Each steered front wheel of a 1.7 t yard cart turns on one of these, 120 a year. Positions run outward from the tyre's centre plane. A 40 mm thick steel knuckle with a 40 mm bore is centred at −50 mm, where a 20 mm kingpin crosses it upright. Two taper roller bearings, 30 x 55 x 17 mm, have their outer faces at −10 and 47 mm; a seal for a 40 mm shaft lies from −18 to −11 mm. A 3 mm washer and an M20 x 1.5 castle nut with a 4 mm split pin set the bearings' play. The dust cap leaves room up to 78 mm. Expect 10 kN upward over a kerb, with 1.7 kN sideways at the ground, 265 mm below.

At its shoulder the 30 mm bearing seat sees 10 kN × 10 mm + 1.7 kN × 265 mm = 550 N m, or 207 MPa on 2,650 mm³. Where the kingpin's hole weakens the shank, I estimate 250 MPa. Quenched and tempered 42CrMo4 takes these nominal stresses with a good reserve, but it is a poor steel to weld. So the spindle is held by a press fit: a 40.04 mm shank goes through the knuckle until a 56 mm collar seats on its face. The kingpin, passing a 21 mm cross hole, locks it there.

It is turned from bar, and the bearing and seal seats are ground. The bearing seat is 29.98 mm, so the cones slide when the nut sets their play. It ends at 46 mm, 1 mm short of the outer cone's face, so that the washer presses on the cone and not on the shoulder.

The shoulder at −10 mm is rounded at both its corners. A sharp corner at the seat's root would lie just where the 207 MPa acts, and a crack could start there. The root has a 0.8 mm fillet, which clears the cone's 1 mm corner; the peak is then about 2.3 × 207 MPa = 480 MPa, under the steel's yield point of 650 MPa. On the shoulder's outer edge, a 0.5 mm chamfer would start at 39 mm and could catch the seal's lip as the hub slides on. Rounded by 1.5 mm, the edge starts at 37 mm and still backs the cone. The round ends at −11.5 mm, short of the lip, which runs at about −13 mm.

Two split pin holes at right angles, with the nut's six slots, give a locking place every 30 degrees, or 0.125 mm of travel. The thread ends at 77 mm, inside the cap.

The part in CadQuery (millimetres):

```python
"""Spindle. z runs outward from the tyre's centre plane; the kingpin's hole, upright on the cart, lies along y."""

import cadquery as cq

LEAD_IN = 0.5
PLAY = 0.04  # comes off a pilot or a pin that slides in
WHEEL_Y = 635
HUB_BEARING, HUB_BEARINGS_AT, HUB_SEAL = (30, 55, 17), (-10, 30), (40, 55, 7)  # 32006
HUB_THREAD, HUB_WASHER, CASTLE_NUT, SPLIT_PIN = (20, 1.5), (37, 3, 21), (22, 16, 28, 4.5), (4, 36)  # DIN 935: height, hexagon's height, crown, slot; ISO 1234
HUB_WASHER_AT = HUB_BEARINGS_AT[1] + HUB_BEARING[2]
HUB_NUT_AT = HUB_WASHER_AT + HUB_WASHER[1]
KINGPIN_Y = 585
KINGPIN_D = 20
KNUCKLE_W = 40
SPINDLE_COLLAR = 56
SPINDLE_SHANK, SHANK_FIT = 40, 0.04
SEAT_FILLET, SEAL_ROUND = 0.8, 1.5  # the fillet clears the bearing cone's 1 mm corner; the round leads the seal's lip onto its seat

SPLIT_PIN_Z = HUB_NUT_AT + CASTLE_NUT[1] + 2.5
SPINDLE_SEAT = (HUB_BEARING[0] - PLAY / 2, HUB_BEARINGS_AT[0], HUB_BEARINGS_AT[1] + HUB_BEARING[2] - 1)
SHANK_SEAT = (SPINDLE_SHANK + SHANK_FIT, KINGPIN_Y - WHEEL_Y - KNUCKLE_W / 2, KINGPIN_Y - WHEEL_Y + KNUCKLE_W / 2)

(shank_d, tail, root), (d, shoulder, end) = SHANK_SEAT, SPINDLE_SEAT

spindle = (
    cq.Workplane("XZ")
    .moveTo(0, tail)
    .lineTo(shank_d / 2 - 1, tail)
    .lineTo(shank_d / 2, tail + 1)
    .lineTo(shank_d / 2, root)
    .lineTo(SPINDLE_COLLAR / 2 - LEAD_IN, root)
    .lineTo(SPINDLE_COLLAR / 2, root + LEAD_IN)
    .lineTo(SPINDLE_COLLAR / 2, root + 7)
    .lineTo(HUB_SEAL[0] / 2, root + 11)
    .lineTo(HUB_SEAL[0] / 2, shoulder - SEAL_ROUND)
    .tangentArcPoint((-SEAL_ROUND, SEAL_ROUND))
    .lineTo(d / 2 + SEAT_FILLET, shoulder)
    .tangentArcPoint((-SEAT_FILLET, SEAT_FILLET))
    .lineTo(d / 2, end - LEAD_IN)
    .lineTo(d / 2 - LEAD_IN, end)
    .lineTo(HUB_THREAD[0] / 2, end)
    .lineTo(HUB_THREAD[0] / 2, end + 31 - 1.5)
    .lineTo(HUB_THREAD[0] / 2 - 1.5, end + 31)
    .lineTo(0, end + 31)
    .close()
    .revolve(360, (0, 0), (0, 1))
)

kingpin_hole = (
    cq.Workplane("XZ")
    .center(0, (tail + root) / 2)
    .circle((KINGPIN_D + 1) / 2)
    .extrude(SPINDLE_COLLAR / 2, both=True)
)
spindle = spindle.cut(kingpin_hole)

for plane in ("YZ", "XZ"):
    split_pin_hole = (
        cq.Workplane(plane)
        .center(0, SPLIT_PIN_Z)
        .circle(SPLIT_PIN[0] / 2)
        .extrude(CASTLE_NUT[2] / 2, both=True)
    )
    spindle = spindle.cut(split_pin_hole)

result = spindle
```
